- Job: in a welding robot's wrist, carry torque from a spur train in one cheek to a mitre gear in the middle of the hand.
- Datum: the hand's middle plane, along the bend axis toward the spur train.
- Bearings with 12 mm bore at −26 to −21, 21 to 26 and 29 to 37 mm. A 0.5 mm shim, 18 mm across, follows the last.
- Mitre gear: 12 mm bore, fixed by a 3 mm cross pin at 18.1 mm. It is already in the hand when this part comes in from the cheek.
- Idler: 34 teeth, module 1, profile shift −0.35, 8 mm wide from 38 mm, centre distance 53 mm.
- Cheek floor at 36.5 mm, cover at 47 mm.
- 12 N m peak, in grease.
- Quantity: 1,200 a year.

The centre distance of 53 mm asks for 72 teeth. Between floor and cover there are only 10.5 mm, too little for a wheel with a hub and a joint to its shaft, so wheel and shaft are one piece of 16MnCr5.

The shaft is a plain 12 mm from −26 to 37.5 mm. It can therefore be pushed from the cheek through bearings and mitre gear alike, and is ground to one size. A 17 mm collar, 0.5 mm high, bears on the shim and keeps the wheel's face off the bearing's outer ring.

The teeth fill 38 to 46 mm and leave 1 mm to the cover. They are hobbed with a shift of +0.35, to match the idler, then case-hardened and ground; the shaft stays soft.

The pin hole is reamed before hardening. At 12 N m each end of the pin carries 12 / 0.012 = 1 kN, and the shaft sees 35 MPa of nominal torsion.

CAD program (CadQuery, mm):

```python
"""Turn gear."""

import math
import cadquery as cq

SHIM = 0.5
LEAD_IN = 0.5
SET_PLAY = 0.005  # off each tooth in the wrist, whose meshes are set one by one


def polar(radius, angle):
    return radius * math.cos(math.radians(angle)), radius * math.sin(math.radians(angle))


def flank_angle(radius, pitch_radius, thickness, pressure_angle=20):
    """Half the angle, in radians, of an involute tooth at a radius."""
    pressure = math.radians(pressure_angle)
    roll = math.acos(min(1, pitch_radius * math.cos(pressure) / radius))
    return thickness / 2 / pitch_radius + math.tan(pressure) - pressure - math.tan(roll) + roll


def gaps(module, teeth, shift, play, start, end):
    """The ring that hob and grinder take away; a tooth stands on +x."""
    tip_radius = module * (teeth + 2 + 2 * shift) / 2
    pitch, tip = module * teeth / 2, tip_radius + 0.05
    root = tip_radius - 2.25 * module
    thickness = module * (math.pi / 2 + 2 * shift * math.tan(math.radians(20))) - play
    radii = [root + share * (tip - root) for share in (0, 0.45, 1)]
    flank = [(r, math.degrees(flank_angle(r, pitch, thickness))) for r in radii]
    step = 360 / teeth

    ring = cq.Workplane("XY", origin=(0, 0, start)).circle(tip + 1)
    for k in range(teeth):
        rise, fall = ([polar(r, k * step + way * angle) for r, angle in flank] for way in (-1, 1))
        ring = ring.lineTo(*rise[0]) if k else ring.moveTo(*rise[0])
        ring = ring.threePointArc(rise[1], rise[2]).lineTo(*fall[2]).threePointArc(fall[1], fall[0])
    return ring.close().extrude(end - start)


FORK_FLOOR = 36.5
MODULE, TEETH, SHIFT = 1, 72, 0.35
WRIST_TEETH = (38, 46)
MITRE_PIN_Z = 18.1

START = -26
SHAFT_R = 12 / 2
SHOULDER_R = 17 / 2
SHOULDER_Z = FORK_FLOOR + 0.5 + SHIM
SHOULDER_EDGE = 0.2
TIP_R = MODULE * (TEETH + 2 + 2 * SHIFT) / 2
PIN_D = 3

low, high = WRIST_TEETH

# A section of (radius, z) points turned about z, with every outer corner broken
section = [
    (0, START),
    (SHAFT_R - LEAD_IN, START),
    (SHAFT_R, START + LEAD_IN),
    (SHAFT_R, SHOULDER_Z),
    (SHOULDER_R - SHOULDER_EDGE, SHOULDER_Z),
    (SHOULDER_R, SHOULDER_Z + SHOULDER_EDGE),
    (SHOULDER_R, low),
    (TIP_R - LEAD_IN, low),
    (TIP_R, low + LEAD_IN),
    (TIP_R, high - LEAD_IN),
    (TIP_R - LEAD_IN, high),
    (0, high),
]
piece = cq.Workplane("XZ").polyline(section).close().revolve(360, (0, 0), (0, 1))

# cross pin
pin_hole = cq.Workplane("YZ", origin=(0, 0, MITRE_PIN_Z)).circle(PIN_D / 2).extrude(SHAFT_R + 1, both=True)
piece = piece.cut(pin_hole)

result = piece.cut(gaps(MODULE, TEETH, SHIFT, SET_PLAY, low, high))
```
